On a steered drive wheel, a projection under the steering gear has to trip a limit switch and, a few degrees later, hit a fixed post. Measured from the steering axis, the gear's teeth reach 157 mm and its flat underside has M8 threads at 92 and 142 mm on one radius. The wheel's side plate fills the space within 72 mm. The posts are 25 mm thick, centred at 172 mm, and reach 10 mm below the gear. The switch, 8 mm across with 2 mm range, looks down at 168 mm radius from 1 mm above the gear's underside. The steering motor can drive against the post with 680 N m. We make 40 a year.

A flat bar screwed under the gear does both jobs. It runs from 80 to 174 mm radius: 8 mm clear of the side plate, 14.5 mm of overlap with the post, and the switch's whole face covered. Its upper face lies against the gear, so the switch sees it from 1 mm.

The post meets its edge at 170 mm, where 680 N m make 4.0 kN. Beyond the outer screw the lever is 28 mm, so the bar, 30 mm wide and 10 mm thick, bends at about 77 MPa across the screw hole. The outer M8 takes 4.0 x 78 / 50 = 6.2 kN if friction lets go, about 170 MPa in shear.

S235 is enough for that. The outline with its 3 mm corners is laser-cut, the two 9 mm holes are drilled, and zinc plating protects it near the floor.

CAD program (build123d, mm):

```python
"""Steering dog."""

from build123d import *

DOG_W, DOG_Y, DOG_T, DOG_SCREWS = 30, (-174, -80), 10, [(0, -92), (0, -142)]
CLEAR = {3: 3.4, 4: 4.5, 5: 5.5, 6: 6.6, 8: 9, 10: 11, 12: 13.5, 16: 17.5, 24: 26}
ADD = Mode.ADD
CUT = Mode.SUBTRACT


def span(size, middle=0):
    return (middle - size / 2, middle + size / 2)


def patch(xs, ys, r=0, mode=ADD):
    """A rectangle in the open sketch."""
    with Locations((sum(xs) / 2, sum(ys) / 2)):
        size = (xs[1] - xs[0], ys[1] - ys[0])
        RectangleRounded(*size, r, mode=mode) if r else Rectangle(*size, mode=mode)


def pierce(d, spots):
    """Round holes in the open sketch."""
    with Locations(*spots):
        Circle(d / 2, mode=CUT)


with BuildPart() as part:
    with BuildSketch():
        patch(span(DOG_W), DOG_Y, 3)
        pierce(CLEAR[8], DOG_SCREWS)
    extrude(amount=DOG_T)

result = part.part
```
